- Green lens of a status light on a warehouse robot, seen from across an aisle and sometimes knocked by racks.
- Datum: the floor of a pocket in the robot's plastic cover, at its middle.
- Pocket: a round-ended slot, 66 × 17 mm and 3.5 mm deep at its middle, with a flat floor and sides flared outward. The cover's face bulges along the slot, to a radius of about 465 mm.
- Window in the pocket's floor: 58 × 12 mm, round-ended. It is cut along the cover mould's pull and so slants: in the front cover its mouth lies 0.7 mm off the middle toward one end, and its back 0.7 mm toward the other. The wall there is 2.5 mm thick.
- Behind the wall lies an LED board, 68 × 18 × 1.6 mm, with 2.7 mm holes 24 mm either side of the middle. The lens must hold it.
- Nothing may show from the front but the lens.
- Four to a robot, 1,200 a year.

The lens also serves as the board's fixing. Two Ø5.2 posts on its back reach into the window and end 2.3 mm behind the pocket's floor, 0.2 mm short of the wall's inner face. Small tapping screws through the board then draw lens and board together with the wall between them, and no screw head shows in front. Posts level with the inner face would meet the board just as the wall does, and a wall moulded 0.1 mm thin would leave the lens loose by that much. With the shorter posts such a wall is still clamped, with 0.1 mm to spare.

The face is a 63 × 16 mm slot. It overlaps the window by 2 mm above and below and by at least 1.8 mm at the ends, and leaves 0.5 mm above and below in the pocket. At 3.8 mm thick it stands 0.3 mm out of the pocket at its middle and, as the cover curves away, 1.2 mm near its ends. Its edge is rounded to 2 mm, from below the pocket's rim, so that a passing rack slides off.

The pilot holes run 5.2 mm deep from the posts' ends and stop 0.9 mm behind the front face.

Polycarbonate takes the knocks. At 1,200 a year a simple two-plate mould is worth having, and the colour is in the material. It must be a diffusing grade: in a clear one the screws in the posts would be seen through the face. They may still shade two small spots when the light is on, which a lit first moulding will show. The gate is on the lower edge. The mould parts at the back of that edge. Straight sides would drag in it, so from there the edge narrows toward the front and the posts toward their ends, both by 1°. The pilot holes narrow by 0.5° toward their floors, from Ø1.85 to Ø1.76.

CAD program (build123d, mm):

```python
"""Light lens."""

from build123d import *

FASCIA_T = 2.5
LIGHT_POCKET = (66, 17, 3.5)
LENS_POST = 24
POST_L = FASCIA_T - 0.2  # short of the wall's inner face, so that the screws clamp the wall
PILOT_L = POST_L + 2.9
DRAFT = 0.0175  # 1 degree, as a slope; the mould parts at z = 0
LOW = (Align.CENTER, Align.CENTER, Align.MIN)
HIGH = (Align.CENTER, Align.CENTER, Align.MAX)


def level_edges(shape, z):
    return [e for e in shape.edges() if all(abs((e @ t).Z - z) < 0.01 for t in (0, 0.3, 1))]


with BuildPart() as part:
    for z in (0, 3.8):
        with BuildSketch(Plane.XY.offset(z)):
            SlotOverall(LIGHT_POCKET[0] - 3 - 2 * z * DRAFT, LIGHT_POCKET[1] - 1 - 2 * z * DRAFT)
    loft(ruled=True)
    fillet(level_edges(part, 3.8), 2)
    with GridLocations(2 * LENS_POST, 0, 2, 1):
        Cone(2.6 - POST_L * DRAFT, 2.6, POST_L, align=HIGH)
        with Locations((0, 0, -POST_L)):
            Cone(0.88 + PILOT_L * DRAFT / 2, 0.88, PILOT_L, align=LOW, mode=Mode.SUBTRACT)

result = part.part
```
